Opposite its closure, a prosthesis's forearm cuff has two soft halves of 1.5 mm webbing, each 24 mm wide, whose ends don't meet. Design the piece that joins them.

It lies on their outer faces. Each half has two 3 mm rivets in a row across the cuff, 9 mm apart. Follow the surface from one row to the other and the distance is 39 mm, with a gap of about 26 mm between the last flat parts of the halves. One half arrives at 18° to level, the other at 45°, and both angles change with the wearer's girth.

The cuff works as a sling when the wearer carries a load level, and the joint then sees up to 250 N. There are two such cuffs per arm, 100 a year. Sweat and washing are normal.

The angles at both ends change with every wearer, so a stiff link would dig in at its edges. A flat strip of coated webbing, 1.5 mm thick, simply folds to suit, and the laser seals its edges as it cuts.

The strip is about 53 mm long and 20 mm wide, narrower than the halves, so it stays within their edges. Each row of 3.2 mm holes leaves 20 - 6.4 = 13.6 mm of width, and 250 N over 13.6 × 1.5 mm² is 12 MPa. The holes sit 7 mm from each end and 5.5 mm from the sides, which keeps the rivets from tearing out. It is the same from either end, so it can't be put on backward.

The part in build123d (millimetres):

```python
"""Forearm web, drawn folded as it is worn; it is cut flat.

The origin is in the middle of the cuff: x along the arm, z to the closure.
"""

from math import asin, atan2, cos, radians, sin
from build123d import *

SCREW_PITCH = 9
WEBBING_T = 1.5
BULGE = 1
FOOT_END = 8.5
BLUE_IN = 42
LAND = 13
LAND_SCREW = 7
RIVET_HOLE = 3.2
LAND_HOLES = [(side * SCREW_PITCH / 2, LAND_SCREW) for side in (1, -1)]
FOREARM_WINGS = (10, 6)
SOFT_R = 24.5  # the radius of each soft half's outer face, where it curls
SOFT_WINGS = (-45, 252)
WEB_W = 20


def polar(r, angle, about=(0, 0)):
    return about[0] + r * cos(radians(angle)), about[1] + r * sin(radians(angle))


def taut(turns):
    """The straight runs of a tape round turns of (centre, radius); a positive radius turns it left."""
    runs = []
    for (a, r), (b, s) in zip(turns, turns[1:]):
        heading = atan2((b - a).Y, (b - a).X) - asin((s - r) / (b - a).length)
        right = Vector(sin(heading), -cos(heading))
        runs.append((a + right * r, b + right * s))
    return runs


def tape_section(turns):
    runs = taut(turns)
    with BuildSketch() as section:
        with BuildLine():
            for side in (1, -1):
                shifts = [Vector((b - a).Y, -(b - a).X).normalized() * side * WEBBING_T / 2 for a, b in runs]
                edge = [(a + s, b + s) for (a, b), s in zip(runs, shifts)]
                for (a, b), following in zip(edge, edge[1:] + [None]):
                    Line(a, b)
                    if following:
                        TangentArc(b, following[0], tangent=b - a)
            Line(runs[0][0] + shifts[0], runs[0][0] - shifts[0])
            Line(runs[-1][1] + shifts[-1], runs[-1][1] - shifts[-1])
        make_face()
    return section.sketch


def tape_middle(turns):
    runs = taut(turns)
    with BuildLine() as middle:
        for (a, b), following in zip(runs, runs[1:] + [None]):
            Line(a, b)
            if following:
                TangentArc(b, following[0], tangent=b - a)
    return middle.wire()


def on_tape(turns, distances):
    """Planes in the middle of a tape at those distances along it; a negative one counts from the far end."""
    middle = tape_middle(turns)
    steps = [distance % middle.length / middle.length for distance in distances]
    return [Plane((0, (middle @ t).X, (middle @ t).Y), x_dir=(1, 0, 0), z_dir=(0, (middle % t).Y, -(middle % t).X)) for t in steps]


def tape(turns, width, holes):
    with BuildPart() as strip:
        with BuildSketch(Plane.YZ):
            add(tape_section(turns))
        extrude(amount=width / 2, both=True)
        for along, across, d in holes:
            with Locations(*on_tape(turns, [along])), Locations((across, 0)):
                Hole(d / 2, WEBBING_T)
    return strip.part


def land(angle, way, r=BLUE_IN + BULGE, about=(0, 0)):
    """The flat end of a soft half: y runs to its tip, which lies anticlockwise for way = 1."""
    return Plane((0, *polar(r, angle, about)), x_dir=(-way, 0, 0), z_dir=(0, *polar(1, angle)))


def soft_centre(low):
    return (BLUE_IN - SOFT_R) * (1 - 2 * low), -FOOT_END


def soft_land(low):
    return land(SOFT_WINGS[low], 2 * low - 1, SOFT_R, soft_centre(low))


def drawn(low, drawn_in):
    return Pos(0, drawn_in * (2 * low - 1), 0)


def on_land(place, along, above):
    point = (place * Pos(0, along, above)).position
    return Vector(point.Y, point.Z)


def web_seats(drawn_in, longer):
    return [drawn(low, drawn_in) * soft_land(low).location * Pos(0, longer[low]) for low in (0, 1)]


def web_turns(drawn_in, longer):
    high, low = web_seats(drawn_in, longer)
    middle, r = WEBBING_T / 2, 3
    return [(on_land(low, 0, middle), 0), (on_land(low, LAND, middle - r), r), (on_land(high, LAND, middle - r), r), (on_land(high, 0, middle), 0)]


WEB_HOLES = [(end, across, RIVET_HOLE) for across, along in LAND_HOLES for end in (along, -along)]
drawn_in = 0
longer = FOREARM_WINGS

result = tape(web_turns(drawn_in, longer), WEB_W, WEB_HOLES)
```
